Some punches have an ejector pin that the cut part pushes up inside the slide. Near the top of the stroke something has to push it down again by 25 mm. This part does so: it crosses the slide from side to side, rises with the pin, and is stopped by two fixed screws while the slide moves on.

Measure from the slide's axis. The slide is 210 mm wide. The window through it is 20.4 mm front to back and 73 mm high, with 8 mm corners. The ejector pin bears on the axis from below. The M16 screws point down, 192 mm to each side. Behind them, bolt heads on the frame come within 12.5 mm of the axis.

Allow 10 kN at the pin, up to 65 times a minute. The part must not wander out sideways. It works in the open, among oil and dust. 60 a year are needed.

This is a beam on two supports 384 mm apart, loaded in the middle: 10 kN x 384 / 4 = 960 N m. A flat of 20 x 45 mm with 8 mm rounded edges has about 5,700 mm³ of section modulus, so the stress is 960,000 / 5,700 = 168 N/mm². C45 carries that at every stroke.

The height of 45 mm leaves 73 - 45 = 28 mm of travel in the window, over the 25 mm asked for. The thickness of 20 mm leaves 0.4 mm of play there, and 2.5 mm to the bolt heads on the frame. The rounded edges match the window's corners.

At 420 mm long, the bar reaches 18 mm past each screw's axis.

Bright flat comes in 45 x 20 mm, so the bar is only sawn, rounded along its edges, drilled and blackened. Two 6 mm cross holes, 108.2 mm from the middle, take pins that stand 0.2 mm off the slide's sides and keep the bar in place.

CAD program (CadQuery, mm):

```python
"""Knockout bar."""

import cadquery as cq

SIDES = (-1, 1)
SLIDE_Y = 105
BAR_T = 20
BAR_H = 45
BAR_L = 420
BAR_R = 8
BAR_PLAY = 0.4
GROOVED_PIN_D = 6

BAR_PINS = [(s * (SLIDE_Y + (GROOVED_PIN_D + BAR_PLAY) / 2), 0) for s in SIDES]

result = (
    cq.Workplane("XY")
    .box(BAR_T, BAR_L, BAR_H, centered=(True, True, False))
    .edges("|Y")
    .fillet(BAR_R)
    .faces(">X")
    .workplane(origin=(BAR_T / 2, 0, BAR_H / 2))
    .pushPoints(BAR_PINS)
    .hole(GROOVED_PIN_D)
)
```
